- Load hook at the end of a 6 mm hoist rope, rated at 500 kg: 4.9 kN, and 6.1 kN under test.
- It hangs from a rope thimble that leaves 19.6 mm across its inside, and must swing there.
- Slings and shackles up to 20 mm thick go in and out by hand.
- For double-line work the hook itself hangs in a slot 22 mm wide and 36 mm high, in 3 mm steel sheet.
- A safety latch closes the mouth. Datum: the centre of the hook's eye. The latch turns on a 2.5 mm rivet, 14.5 mm toward the mouth and 30 mm down. Its cheeks are 9.6 mm apart, with a 3.2 mm wide coil spring between them on the same rivet.
- Splashing water, shocks; the hook must bend before it breaks.
- Quantity: 30,000 a year.

A hook that people stand near must give warning, so it is drop-forged from 42CrMo4 and tempered to 34 HRC, tough rather than hard. Forging also lets the section follow the load.

The eye is an 11 mm ring with a 22 mm opening, which swings freely in the thimble. The bowl has an 18 mm radius and lies under the eye, so the load hangs in line. The bowl's worst section is level with its centre, about 27 mm deep and 20 mm thick. There 4.9 kN × 31 mm = 152 N m bends it with about 110 MPa, and about half as much again at the curved inner side. The eye works harder: taken as a plain ring, it is bent by 4.9 kN × 16.5 mm / π = 26 N m where the thimble bears, which is about 200 MPa in the 11 mm bar and a third more at its inner side. At 34 HRC the steel yields near 900 MPa, so both hold, under test too. The 20 mm thickness also passes the 22 mm slot.

A lug 9 mm thick fits between the latch's cheeks. It is drilled 2.6 mm for the rivet, and a 3.5 mm slot is milled for the spring. The hook lies flat in its parting plane, so two plain dies form it; it is zinc plated.

CAD program (FreeCAD, mm):

```python
"""Hook."""

import FreeCAD as App
import Part
from FreeCAD import Vector
from math import cos, radians, sin, tan

FORGE_DRAFT = 7
EYE_R, EYE_BAR, BOWL_DROP, BOWL_R = 16.5, 11, 84, 18
LATCH_PIVOT = (14.5, -30)
LATCH_LUG = 9
LATCH_HOLE_D = 2.6
SPRING_SLOT, SPRING_SLOT_AT = (32, 3.5), (25, -34)


def polar(radius, angle):
    return Vector(radius * cos(radians(angle)), radius * sin(radians(angle)), 0)


def drafted(depth, angle):
    return depth * tan(radians(angle))


def outline(*corners):
    """A polygon; the third number rounds that corner."""
    points = [Vector(x, y, 0) for x, y, radius in corners]
    arcs = []
    for i, point in enumerate(points):
        radius = corners[i][2]
        back = (points[i - 1] - point).normalize()
        ahead = (points[(i + 1) % len(points)] - point).normalize()
        half = back.getAngle(ahead) / 2
        inward = (back + ahead).normalize()
        reach = radius / tan(half)
        middle = point + inward * (radius / sin(half) - radius)
        arcs.append((point + back * reach, middle, point + ahead * reach))
    edges = []
    for i, arc in enumerate(arcs):
        edges.append(Part.Arc(*arc).toShape())
        edges.append(Part.LineSegment(arc[2], arcs[(i + 1) % len(arcs)][0]).toShape())
    return Part.Face(Part.Wire(edges))


def hole(d, start, end, at):
    return Part.makeCylinder(d / 2, end - start, Vector(*at, start))


def pad(plan, start, end, draft):
    """A pad of any plan, which narrows toward the end."""
    foot = plan.OuterWire.translated(Vector(0, 0, start))
    top = plan.makeOffset2D(-drafted(abs(end - start), draft)).Faces[0].OuterWire.translated(Vector(0, 0, end))
    return Part.makeLoft([foot, top], True, True)


def hook_forging():
    """Drop-forged eye hook, lying in its parting plane with the mouth toward +X; origin in the eye."""
    bowl = Vector(0, -BOWL_DROP, 0)
    neck = [((10, -15), (-10, -15), 8), ((8, -27), (-11, -25), 13), ((2, -44), (-19, -36), 15), ((-9, -61), (-31, -50), 17)]  # inner edge, outer edge, thickness
    bend = [(160, 26, 19), (190, 27, 20), (220, 27.5, 20), (250, 27.5, 20), (280, 26, 19.5), (310, 23, 18), (340, 19, 15.5)]  # angle, depth, thickness
    tip = [((19, -79), (34.5, -81), 13), ((22, -70), (34.5, -72), 11), ((26, -62), (34.5, -64), 8), ((30, -57), (33, -58), 3)]
    rows = [(Vector(*inner, 0), Vector(*outer, 0), thick) for inner, outer, thick in neck]
    rows += [(bowl + polar(BOWL_R, angle), bowl + polar(BOWL_R + depth, angle), thick) for angle, depth, thick in bend]
    rows += [(Vector(*inner, 0), Vector(*outer, 0), thick) for inner, outer, thick in tip]

    sections = []
    for inner, outer, thickness in rows:
        centre = (inner + outer) * 0.5
        ellipse = Part.Ellipse(outer, centre - Vector(0, 0, thickness / 2), centre)
        sections.append(Part.Wire([ellipse.toShape()]))
    hook = Part.makeLoft(sections, True, False, False, 8)
    hook = hook.fuse(Part.makeTorus(EYE_R, EYE_BAR / 2)).removeSplitter()

    x, y = LATCH_PIVOT
    lug = outline((0, y - 6, 1), (x + 4.5, y - 4.5, 4), (x + 4.5, y + 4.5, 4), (0, y + 6, 1))
    for side in (-1, 1):
        hook = hook.fuse(pad(lug, 0, side * LATCH_LUG / 2, FORGE_DRAFT)).removeSplitter()
    return hook


hook = hook_forging()
hook = hook.cut(hole(SPRING_SLOT[0], -SPRING_SLOT[1] / 2, SPRING_SLOT[1] / 2, SPRING_SLOT_AT))
hook = hook.cut(hole(LATCH_HOLE_D, -LATCH_LUG, LATCH_LUG, LATCH_PIVOT))

result = hook.removeSplitter()
Part.show(result)
```
